- Swivel pin for the front caster of a 2 kg robot vacuum; 50,000 a year.
- Heights are from the floor. Above: a plastic bore in the chassis from z 25 to z 36.5, tapering from 3.4 to 3.2 mm, in which the pin turns freely.
- Below: a plastic fork with a 2.94 mm hole from z 24 down to z 18; the pin must stay fast in it.
- The weight passes from the chassis face at z 25 to the fork at z 24.
- An E-clip DIN 6799 of size 2.3, 0.6 mm thick, keeps the caster from falling out, just above z 36.5.
- Load: 5.5 N upward, 10 mm off the axis, and 6.2 N sideways at z 5 when the caster meets a floor strip.
- Indoors, dusty, in household air that is sometimes damp.

Bending decides the diameter. At the chassis face the worst sum is 6.2 x 20 + 5.5 x 10 = 179 N mm. A 3 mm pin has a section modulus of 2.65 mm³, so it sees 68 MPa, which soft steel carries with ease.

Between fork and chassis the pin needs a collar, 5.5 mm across and 1 mm thick, to carry the weight. Turning it from 5.5 mm bar would cut most of the bar to chips. Heading 3 mm wire gathers the collar from only 3.4 mm of length, so one blow is enough. I take C10C, a steel made for heading.

The lower end is 0.06 mm larger than the fork's hole and is pressed in up to the collar. The clip's groove, 2.3 mm across and 0.65 mm wide, can't be headed, so it is turned afterwards. It runs from z 36.7 to z 37.35, which with the 0.6 mm clip leaves the caster 0.25 mm of play. Both ends are chamfered, and zinc plating guards against damp.

The model, in CadQuery:

```python
"""Caster stem."""

import cadquery as cq

CASTER_ROOF_Z = 25
CASTER_BOSS_Z = 36.5
STEM_D = 3
STEM_Z = (18.3, 38.6)
STEM_COLLAR = (5.5, 1)
CLIP_GROOVE = 2.3
CLIP_T = 0.6
CLIP_Z = CASTER_BOSS_Z + 0.2


def spin(section):
    """Revolves a section, drawn as (radius, height), about z."""
    return cq.Workplane("XZ").polyline(section).close().revolve(360, (0, 0, 0), (0, 1, 0))


def stem_section():
    """As headed, with its collar; as (radius, height)."""
    (low, top), r, rim, collar = STEM_Z, STEM_D / 2, STEM_COLLAR[0] / 2, CASTER_ROOF_Z - STEM_COLLAR[1]
    return [
        (0, low),
        (r - 0.3, low),
        (r, low + 0.3),
        (r, collar),
        (rim, collar),
        (rim, CASTER_ROOF_Z),
        (r, CASTER_ROOF_Z),
        (r, top - 0.3),
        (r - 0.3, top),
        (0, top),
    ]


clip_groove = (
    cq.Workplane("XY", origin=(0, 0, CLIP_Z))
    .circle(STEM_D)
    .circle(CLIP_GROOVE / 2)
    .extrude(CLIP_T + 0.05)
)

stem = spin(stem_section()).cut(clip_groove)

result = stem
```
